- Carries one retracting landing leg of a drone, with its crank and servo. 20 a year.
- Datum: the leg's pivot axis, which runs fore and aft, and the leg's middle plane.
- Above: a plate's underside at 51.5 mm, with M3 threads behind it at 13.5 mm either side of the middle, 36 mm outboard and 18 mm inboard.
- Leg: 33.8 mm wide at the pivot, on an 8 mm shoulder screw with a 45 mm shoulder. It swings from 28° to 94° from vertical, outboard.
- On the link's side the leg has a 16 mm round boss that reaches out past the bracket. With the leg down its middle is 4.0 mm outboard of the pivot and 36.4 mm below; with the leg up, 34.9 mm outboard and 11.1 mm below.
- Crank: 15 mm journal in two lined bushes, 17 mm outside and 6 mm long; axis 42 mm outboard, 30.5 mm up.
- A 7 mm round stop for the crank: 22.7 mm outboard, 24.1 mm up, on the link's side.
- On the other side: servo screws, M3, 17 mm outboard, 24.5 and 36.5 mm up; spring post, M3, 18 mm outboard, 12 mm up.
- A hard landing puts 6.5 kN on the link-side support of both pivot and crank.

Both shafts need support on each side of the leg, so the bracket is a fork, milled from one block of 6061. The pivot and journal bores are cut in line through the solid block, and the fork is opened afterwards. The two halves of each bore therefore stay true to each other.

The gap is 34 mm, which leaves the leg 0.2 mm of side play. The cheeks are 5.5 mm thick and 45 mm over their outer faces, matching the shoulder screw. In a hard landing the 8 mm pivot presses on its cheek with 6.5 kN / (8 x 5.5 mm), about 150 MPa, which 6061 bears. An 11 mm radius round the pivot leaves 7 mm of metal outside the bore.

The top is a 4 mm web with four clearance holes for the M3 screws. The stop, servo and spring post screw into threads in the cheeks, so they need no further brackets. The outline tapers from the crank to the pivot, because nothing is carried below that line and the leg's boss swings there. With the leg up the boss clears the edge by 6 mm; a cheek left square would stop it.

CAD program (CadQuery, mm):

```python
"""Leg bracket."""

import math
import cadquery as cq

CLEAR = {2.5: 2.9, 3: 3.4, 4: 4.5, 5: 5.5, 6: 6.4, 6.35: 6.6}
LEAD_IN = 0.4
PLATE_T = 1.5
FLOOR_Z = 536
UNDER_Z = FLOOR_Z - PLATE_T
ROOT_SCREWS = [(x, y) for x in (-27, 27) for y in (-13.5, 13.5)]
LEG_BLOCK_R = 157
PIVOT_Y = 148
PIVOT_Z = 483
SPLAY = 28
CHEEK_IN = 17
CHEEK_OUT = 22.5
WEB_T = 4
PIVOT_D = 8
CRANK_AT = (-42, 30.5)
CRANK_W = 18
PAST_CENTRE, STOP_ALONG, STOP_HEAD = 4, 16, 7  # the landing load presses the crank on its stop, and not on the servo's gears
JOURNAL = 15
LINER_WALL = 1
JOURNAL_BUSH = JOURNAL + 2 * LINER_WALL
LEG_PIN = (13.5, -34)  # on the leg: inboard of its axis, and along it
SERVO_SCREWS = [(-17, CRANK_AT[1] + z) for z in (-6, 6)]
SPRING_AT = (-18, 12)


def polar(r, angle):
    return r * math.cos(math.radians(angle)), r * math.sin(math.radians(angle))


def turned(point, angle):
    """The point, turned about the origin."""
    return polar(math.hypot(*point), math.degrees(math.atan2(point[1], point[0])) + angle)


def tangent(r, point, side):
    """Where a line from the point touches the circle of radius r about the origin."""
    return polar(r, math.degrees(math.atan2(point[1], point[0]) + side * math.acos(r / math.hypot(*point))))


def leg_pin(splay):
    """The link's pin on the leg, seen on the bracket, with the leg at that angle from vertical."""
    return turned(LEG_PIN, -splay)


LINK_FOOT = leg_pin(SPLAY)
CRANK_DOWN = math.degrees(math.atan2(LINK_FOOT[1] - CRANK_AT[1], LINK_FOOT[0] - CRANK_AT[0])) + PAST_CENTRE
stop_y, stop_z = turned((STOP_ALONG, (CRANK_W + STOP_HEAD) / 2), CRANK_DOWN)
CRANK_STOP = (CRANK_AT[0] + stop_y, CRANK_AT[1] + stop_z)

top = UNDER_Z - PIVOT_Z
front, back = (-54, 14), (28, 30)

# cheeks and web
body = (
    cq.Workplane("YZ")
    .moveTo(back[0], top)
    .lineTo(front[0], top)
    .lineTo(*front)
    .lineTo(*tangent(11, front, 1))
    .threePointArc((0, -11), tangent(11, back, -1))
    .lineTo(*back)
    .close()
    .extrude(CHEEK_OUT, both=True)
    .cut(
        cq.Workplane("XY", origin=(0, 0, top - WEB_T - 80))
        .box(2 * CHEEK_IN, 140, 80, centered=(True, True, False))
    )
)

# fitted bores of the pivot and the crank, with a lead-in at both mouths
body = (
    body
    .cut(cq.Workplane("YZ").circle(PIVOT_D / 2).extrude(CHEEK_OUT, both=True))
    .cut(cq.Workplane("YZ").center(*CRANK_AT).circle(JOURNAL_BUSH / 2).extrude(CHEEK_OUT, both=True))
    .faces("<X or >X")
    .edges("%CIRCLE")
    .filter(lambda e: e.IsClosed())
    .chamfer(LEAD_IN)
)

# crank stop in one cheek, spring and servo screws in the other, root screws in the web
result = (
    body
    .cut(cq.Workplane("YZ").center(*CRANK_STOP).circle(4 / 2).extrude(-CHEEK_OUT))
    .cut(cq.Workplane("YZ").pushPoints([SPRING_AT] + SERVO_SCREWS).circle(3 / 2).extrude(CHEEK_OUT))
    .cut(
        cq.Workplane("XY", origin=(0, 0, top))
        .pushPoints([(x, PIVOT_Y - LEG_BLOCK_R - r) for r, x in ROOT_SCREWS])
        .circle(CLEAR[3] / 2)
        .extrude(-WEB_T)
    )
)
```
